At the top of a measuring machine's ram tower, one part joins two 40 x 80 mm posts and carries the vertical drive, whose belt pulls down with 820 N at rest and up to 1230 N. From the ram's axis, the posts stand 83 mm to either side with two M8 threads each, 20 mm before and behind the axis; the belt loop, 42 mm over its runs and 16 mm wide, comes up 40 mm to the left and 80 mm back, and the drive stands on two M8 screws 109 mm back, at 0 and 70 mm left. A 10 mm rod with a head 18.5 mm across its corners passes on the axis and hangs with 290 N from a bar above, a rubber stop sits below, 10 mm to the right and 62 mm in front, a 6 mm air hose comes up 56 mm to the right and 80 mm back to a pressure regulator on top, which two M4 screws hold 60 mm to the left, 28 and 62 mm in front, and the cover leaves 109 mm to either side, 115 mm in front and 183 mm behind; 30 a year.

Everything here lies in one plane, so a flat plate will do: 210 x 213 x 15 mm of 6061 tooling plate, laser-cut, drilled, tapped and anodised. Tooling plate comes flat enough to need no facing.

The belt pulls 40 mm behind the posts' rear edge. At 1230 N that is 49 Nm. The plate is held only where the posts stand, 40 mm wide each, and the belt, 40 mm off the middle, puts 74% of it on the left one: 36 Nm on 40 x 15 mm gives 24 MPa, a tenth of 6061-T6's yield. The thickness also gives the drive's M8 screws nearly two diameters of thread.

A 54 x 26 mm window passes the belt with 5 mm or more on every side. The 22 mm hole on the ram's axis lets the rod's head through at assembly and leaves 6 mm round the rod, so the rod can hang freely. Four 9 mm holes take the post screws. An 8.5 mm hole passes the air hose. Threads for the hanger, the rubber stop, the pressure regulator and the cover's spacers go right through. Two M5 threads in the rear edge hold the back cover.

The model, in OpenSCAD:

```openscad
// Tower head.

$fn = 96;

PLATE_T = 20;
WEB_Y = [100, 128];
TUNNEL_END = -65;
Z_BELT_X = -40;
BUFFER_Y = -62;
TOWER_PLATE_T = 15;
TOWER_PLATE_W = 210;
TOWER_SLOT = 63;
ROD_HOLE = 22;
PROFILE = 40;
M5_PITCH = 0.8;
M5_CORE = 4.2;
M8_CLEARANCE = 9;
SPACER_STUD = 7;
DRILL_POINT = 1 / tan(59);

IDLER_FACE = -20;
Z_BELT_Y = WEB_Y[0] + IDLER_FACE;
DRIVE_FEET_X = [-40, 30];  // from the belt's middle, towards -x
DRIVE_FEET_Y = Z_BELT_Y + 14 + 15;
REGULATOR_SCREWS = [[-60, -62], [-60, -28]];
HANGER_SCREWS = [[-18, 0], [18, 0]];
POST_X = TOWER_SLOT + PROFILE / 2;
TOWER_CAP_SCREWS = [[-45, 25], [-10, -65], [-90, 70]];
TOWER_REAR_X = 90;
RISER_HOLE = [56, 80];

eps = 0.01;

module oblong(x, y, radius) {
    translate([x[0] + radius, y[0] + radius])
        offset(r = radius)
            square([x[1] - x[0] - 2 * radius, y[1] - y[0] - 2 * radius]);
}

module holes(d, points) {
    for (p = points) translate(p) circle(d = d);
}

// A blind thread along z, with the core hole running on to the drill's point.
module tapped_m5(depth) {
    core_depth = depth + 2 * M5_PITCH;
    rotate_extrude()
        polygon([
            [0, -eps], [5 / 2, -eps], [5 / 2, depth],
            [M5_CORE / 2, depth], [M5_CORE / 2, core_depth],
            [0, core_depth + M5_CORE / 2 * DRILL_POINT]
        ]);
}

module tower_plate_outline() {
    oblong([-TOWER_PLATE_W / 2, TOWER_PLATE_W / 2], [TUNNEL_END - PLATE_T, WEB_Y[1]], 6);
}

module head_section() {
    difference() {
        tower_plate_outline();
        oblong([Z_BELT_X - 27, Z_BELT_X + 27], [Z_BELT_Y - 13, Z_BELT_Y + 13], 8);
        holes(M8_CLEARANCE, [for (x = [-POST_X, POST_X], y = [-PROFILE / 2, PROFILE / 2]) [x, y]]);
        holes(8, [for (x = DRIVE_FEET_X) [Z_BELT_X - x, DRIVE_FEET_Y]]);
        holes(5, TOWER_CAP_SCREWS);
        holes(4, REGULATOR_SCREWS);
        holes(5, HANGER_SCREWS);
        holes(6, [[10, BUFFER_Y]]);  // M6
        holes(8.5, [RISER_HOLE]);
        holes(ROD_HOLE, [[0, 0]]);  // the counterbalance's rod passes with 6 mm of room all round
    }
}

difference() {
    linear_extrude(TOWER_PLATE_T) head_section();
    for (x = [-TOWER_REAR_X, TOWER_REAR_X])
        translate([x, WEB_Y[1], TOWER_PLATE_T / 2])
            rotate([90, 0, 0])
                tapped_m5(SPACER_STUD + 2 * M5_PITCH);
}
```
